The top knob lowers a microwave probe onto a chip. After touchdown the operator adds 50 to 75 µm and has to read that off the knob, in steps of 25 µm or finer. One turn is 0.4 mm.

Heights are from the face that stops on the shaft's circlip. The 3.97 mm shaft ends 5.5 mm up and has a flat from 1.0 mm upward. Washers up to 9 mm across lie below the datum. The fixed block's top is 1.8 mm below it and carries the index lines. A 2.4 mm nylon drag plug presses up with 4 N, 7.8 mm from the axis, on a surface 1.5 mm below the datum. A foil disc 21.9 mm across and 0.3 mm thick covers the top.

Turning takes about 37 mN m; fingers may press 40 N at the rim. 300 a year.

With 0.4 mm a turn, 16 divisions are 25 µm each, and half marks between them make 32 ticks of 12.5 µm. On a dial 23.5 mm across the ticks are 2.3 mm apart, which is easy to read.

The knob is turned from 6061-T6 and clear anodised; the ticks are milled, 0.15 mm deep and alternately 2.1 and 2.9 mm long. They start at the lower edge, next to the index. The dial takes the lower 6.3 mm. Above it is a cut straight knurl 24.8 mm across, and the dial lies just below the knurl's roots, so no tooth marks cross the scale.

The back is a flat ring round a 9.5 mm recess for the washers. It lies 1.5 mm below the datum, where the drag plug presses, and 0.3 mm above the block. An M3 set screw enters through the dial 2.7 mm up, above the short tick there, and bears on the shaft's flat.

The part in FreeCAD (millimetres):

```python
"""Z knob."""

import math

import FreeCAD as App
import Part
from FreeCAD import Vector

LEAD_IN = 0.3  # chamfer at the mouth of a seat and at a shaft's end
BED_PLATE_T = 0.91
JOURNAL_D = 4
WASHER_T = 0.5
PTFE_T = 0.8
PTFE_ROOM = 9.5
CIRCLIP_T = 0.4
BLOCK_T = 13
BUSH_PROUD = 0.1  # of the aluminium round it, so that the thrust is taken on bronze
BLOCK_FACE = BED_PLATE_T + BLOCK_T
BUSH_FACE = BLOCK_FACE + BUSH_PROUD
KNOB_SEAT = BUSH_FACE + PTFE_T + WASHER_T + CIRCLIP_T  # the groove's outer flank; the knob goes on up to the circlip
KNOB_SCREW_AT = 18.4
Z_KNOB = dict(d=24.8, length=10.4, recess=1.5, rounding=0.7)
KNOB_CHAMFER = 0.6
KNURL_MODULE, KNURL_DEPTH, KNURL_CREST, KNURL_ROOT = 0.3, 0.62, 0.22, 0.13
CREST_CLEAR = 0.05  # the turned edges run out this far over the crests
KNOB_TAPPED, KNOB_SCREW_HOLE = 8, 3.2  # the radius to which the set screw has thread, and the hole beyond it
DISC_D, DISC_RECESS = 22.2, 0.8
DIAL_D, DIAL_H, DIAL_TICKS, TICK_LENGTHS = 23.5, 6.3, 32, (2.1, 2.9)
TICK_D, TICK_DEPTH = 0.8, 0.15
UP, DOWN = Vector(0, 0, 1), Vector(0, 0, -1)


def about(size, middle=0):
    return middle - size / 2, middle + size / 2


def knurl_teeth(d):
    return round(d / KNURL_MODULE) - 2


def knurl_outline(d):
    """The crests and roots of a straight knurl."""
    step = 180 / knurl_teeth(d)
    lands = [(d / 2, KNURL_CREST), (d / 2 - KNURL_DEPTH, KNURL_ROOT)] * knurl_teeth(d)
    return [App.Rotation(UP, k * step).multVec(Vector(r, y, 0)) for k, (r, land) in enumerate(lands) for y in about(land)]


def knob(d, length, recess, rounding):
    """The face that stops on the circlip lies on z = 0."""
    r, top = d / 2 + CREST_CLEAR, length - recess
    grip = DIAL_H - recess

    points = knurl_outline(d)
    knurled = Part.Face(Part.makePolygon(points + points[:1])).extrude(Vector(0, 0, length))
    knurled.translate(Vector(0, 0, -recess))

    outline = Part.makePolygon([
        Vector(r - rounding, 0, top),
        Vector(0, 0, top),
        Vector(0, 0, -recess),
        Vector(DIAL_D / 2, 0, -recess),
        Vector(DIAL_D / 2, 0, grip),
        Vector(r, 0, grip + KNOB_CHAMFER),
        Vector(r, 0, top - rounding),
    ])
    inset = rounding * (1 - math.sqrt(0.5))
    corner = Part.Arc(
        Vector(r, 0, top - rounding),
        Vector(r - inset, 0, top - inset),
        Vector(r - rounding, 0, top),
    ).toShape()
    turned = Part.Face(Part.Wire(outline.Edges + [corner])).revolve(Vector(0, 0, 0), UP, 360)
    part = knurled.common(turned)

    mouth, inward = Vector(r, 0, KNOB_SCREW_AT - KNOB_SEAT), Vector(-1, 0, 0)
    for tool in (
        Part.makeCylinder(DISC_D / 2, DISC_RECESS, Vector(0, 0, top), DOWN),
        Part.makeCylinder(JOURNAL_D / 2, length, Vector(0, 0, top), DOWN),
        Part.makeCylinder(PTFE_ROOM / 2, recess, Vector(0, 0, 0), DOWN),
        Part.makeCone(JOURNAL_D / 2 + LEAD_IN, JOURNAL_D / 2, LEAD_IN),
        Part.makeCylinder(3 / 2, r, mouth, inward),
        Part.makeCylinder(KNOB_SCREW_HOLE / 2, r - KNOB_TAPPED, mouth, inward),
    ):
        part = part.cut(tool)

    ticks = []
    for k in range(DIAL_TICKS):
        tick = Part.makeCylinder(TICK_D / 2, TICK_LENGTHS[k % 2], Vector((DIAL_D + TICK_D) / 2 - TICK_DEPTH, 0, -recess))
        ticks.append(tick.rotated(Vector(0, 0, 0), UP, k * 360 / DIAL_TICKS))
    return part.cut(ticks)


result = knob(**Z_KNOB)
Part.show(result)
```
